A robot's front wheels and nose need a guard that slides past door frames and posts; the robot pushes with 740 N at its drives' rated torque. From the middle axle, centre plane and ground: the front tyres, 330 mm in diameter, turn about an axle 356 mm ahead and lie 261 to 341 mm out; the nose's face is 432 mm ahead, with M6 threads behind it at 0, ±31 and ±93 mm, 163 mm up; the deck is 331 mm high, with room for a foot at ±170 mm, 75 mm ahead. The guard must stay within 390 mm of the centre plane, and a towing fitting bolts through it at the middle thread with 400 N. It lives outdoors, and 25 are made a year.

A single bent tube gives a smooth edge with no joints to catch. I choose 16 × 2.5 mm S355, with eight bends, all of 32 mm radius, so one bending tool does everything. The shortest stretch between bends keeps about 36 mm straight for the clamp.

The lower middle lies flat against the nose, so a push there goes straight into the hull, and five through holes, drilled in a jig, take the bolts there. The towing bolt passes through to the nose's thread, so the tube is only clamped.

The sides run 343 mm out with their axis at 345 mm, which puts the outer edge 10 mm beyond the tyres and the underside 7 mm above their tops. Both ends turn in over the deck to the feet.

Ahead, the tyres reach 521 mm. With the two upper front corners on each side at 488 and 518 mm, the tube's front edge would reach only 514 mm at the middle of the tread, and at the tyres' outer shoulders it would lie 14 mm behind the rubber, so a post there would meet the tyre first. I therefore set these corners 20 mm further ahead, at 508 and 538 mm. The front edge then reaches 534 mm at the middle of the tread, and lies at least 6 mm in front of the rubber across the tyre's whole width.

An upper corner is the weak place. A square 740 N hit there acts 254 mm from the nearest nose bolt; if that end took it alone, the tube would yield. The deck end shares it, but how much has to be tested.

The model, in CadQuery:

```python
"""Front rail."""

import cadquery as cq

CLEAR = {3: 3.2, 4: 4.5, 5: 5.5, 6: 6.6, 8: 9, 10: 11}  # clearance holes
SHEET, PLATE = 3, 5
HULL_HALF, NOSE_Y = 185, -429
WALL_X = HULL_HALF - PLATE
LEDGE_W = 20
LEDGE_X = WALL_X - LEDGE_W / 2
RAIL_D, RAIL_WALL, RAIL_BEND, RAIL_X, RAIL_Z, BUMPER_Z = 16, 2.5, 32, 343, 345, 163
BUMPER_Y = NOSE_Y - SHEET - RAIL_D / 2
FRONT_RAIL_Y = -75
BUMPER_BOLT_XS = (-93, -31, 31, 93)
FRONT_HALF = [(LEDGE_X - 15, FRONT_RAIL_Y, RAIL_Z), (RAIL_X, FRONT_RAIL_Y, RAIL_Z), (RAIL_X, -508, RAIL_Z), (270, -538, RAIL_Z), (124, BUMPER_Y, BUMPER_Z)]  # the upper front corners keep the tube ahead of the tyres
FRONT_RAIL = FRONT_HALF + [(-x, y, z) for x, y, z in FRONT_HALF[::-1]]

path = cq.Wire.makePolygon([cq.Vector(*p) for p in FRONT_RAIL]).fillet(RAIL_BEND)

rail = (
    cq.Workplane("YZ", origin=FRONT_RAIL[0])
    .circle(RAIL_D / 2)
    .circle(RAIL_D / 2 - RAIL_WALL)
    .sweep(path)
)

bores = (
    cq.Workplane("XZ", origin=(0, BUMPER_Y, BUMPER_Z))
    .pushPoints([(x, 0) for x in (0, *BUMPER_BOLT_XS)])
    .circle(CLEAR[6] / 2)
    .extrude(RAIL_D, both=True)
)

result = rail.cut(bores)
```
